Warm air and stray magnetic fields from the electronics upset a balance's weigh cell. Close the cell off from above.

Datum: the top of a wall that surrounds the cell; x from its centre line, y rearward from a line 0.38 mm behind the middle of its front. The wall is 2.4 mm wide, and its middle runs round a rectangle 82.8 x 119.8 mm. Beside it, bosses with M3 threads stand level with its top at x = ±47, y = 60.

The cell fills x = ±38, y = 2 to 114, up to height 33. A moving arm, 26 mm wide, leaves through the front: underside at 29, screw heads up to 35.2, rear edge at y = 14. It needs 1 mm of air all round. Two adjusting screws at x = ±34, y = 97 must be reached from above with the cover on. Outside, a weight comes down to height 37 over the front. 2,500 a year.

I fold a box from one laser-cut blank of 0.76 mm galvanised steel. Unlike aluminium, steel also leads stray magnetic fields round the cell, and at 2,500 a year a folded blank saves a press tool.

Inside it measures 82 x 119 x 34.5 mm, so the front and rear walls stand on the middle of the base's wall. At the sides the bend curves outward by 1.5 mm, and the box touches only the outer edge of that wall. The top's outer face is at 35.3, between the cell's highest parts and the weight. Two side flanges fold outward and take an M3 screw each; they run the length of the box, so it sits flat.

The window for the arm is 29 mm wide, starts at 27.5 and cuts 15.5 mm back into the top. That gives the arm 1.5 mm at the sides, below and behind, and leaves its screw heads free. Two 4 mm holes lie over the adjusting screws. The corners stay open by about 1 mm, which spares welding but lets a little air through.

The model, in build123d:

```python
"""Cell cover. A box, open below, with a window round the moving arm and two holes over the adjusting (trim) screws.

x and y are the brief's; the top of the base's wall, the brief's height 0, is at z = 38.
"""

from build123d import *

SIDES = (-1, 1)
BACK = (0, 1, 0)
ON_BASE = (Align.CENTER, Align.CENTER, Align.MIN)
COLUMN_Y = (92, 102)
TRIM_SCREWS = [(s * 34, sum(COLUMN_Y) / 2) for s in SIDES]
COVER_T, COVER_HALF, COVER_Y, COVER_Z, COVER_FOOT = 0.76, 41, (0, 119), (38, 72.5), 52
COVER_SCREWS, COVER_WINDOW = [(s * 47, 60) for s in SIDES], (29, 15.5, 65.5)


def rounded(points):
    """A face from corners (x, y) or (x, y, radius)."""
    with BuildSketch() as sketch:
        with BuildLine():
            Polyline([p[:2] for p in points], close=True)
        make_face()
        for x, y, radius in (p for p in points if len(p) > 2):
            fillet(sketch.vertices().sort_by_distance((x, y, 0))[0], radius)
    return sketch.sketch


def both_sides(half):
    """The corners of an outline that is symmetric about x = 0, from its right half."""
    return [*half, *[(-x, *rest) for x, *rest in reversed(half)]]


def channel(half, low, high, t, up=False):
    """Corners of a U of outside half width half, open downward or upward, with inside radius t."""
    web, rim, step = (low, high, t) if up else (high, low, -t)
    return [(half, rim), (half, web, 2 * t), (-half, web, 2 * t), (-half, rim), (t - half, rim), (t - half, web + step, t), (half - t, web + step, t), (half - t, rim)]


def hat(half, foot, low, high, t):
    """Corners of a U with two feet; half and high are inside, and the inside radius is t."""
    outside = both_sides([(foot, low + t), (half + t, low + t, t), (half + t, high + t, 2 * t)])
    inside = both_sides([(foot, low), (half, low, 2 * t), (half, high, t)])
    return outside + inside[::-1]


t, (front, back), (low, high), (width, depth, sill) = COVER_T, COVER_Y, COVER_Z, COVER_WINDOW
with BuildPart() as cover:
    with BuildSketch(Plane.XZ.offset(-front - t)):
        add(rounded(hat(COVER_HALF, COVER_FOOT, low, high, t)))
    extrude(amount=back - front - 2 * t, dir=BACK)
    with BuildSketch(Plane.YZ):
        with Locations(((front + back) / 2, 0)):
            add(rounded(channel((back - front) / 2 + t, low, high + t, t)))
    extrude(amount=COVER_HALF - t, both=True)
    with Locations((0, front, sill)):
        Box(width, 2 * depth, high, align=ON_BASE, mode=Mode.SUBTRACT)
    with BuildSketch():
        with Locations(COVER_SCREWS):
            Circle(1.7)
        with Locations(TRIM_SCREWS):
            Circle(2)
    extrude(amount=high + t, mode=Mode.SUBTRACT)

result = cover.part
```
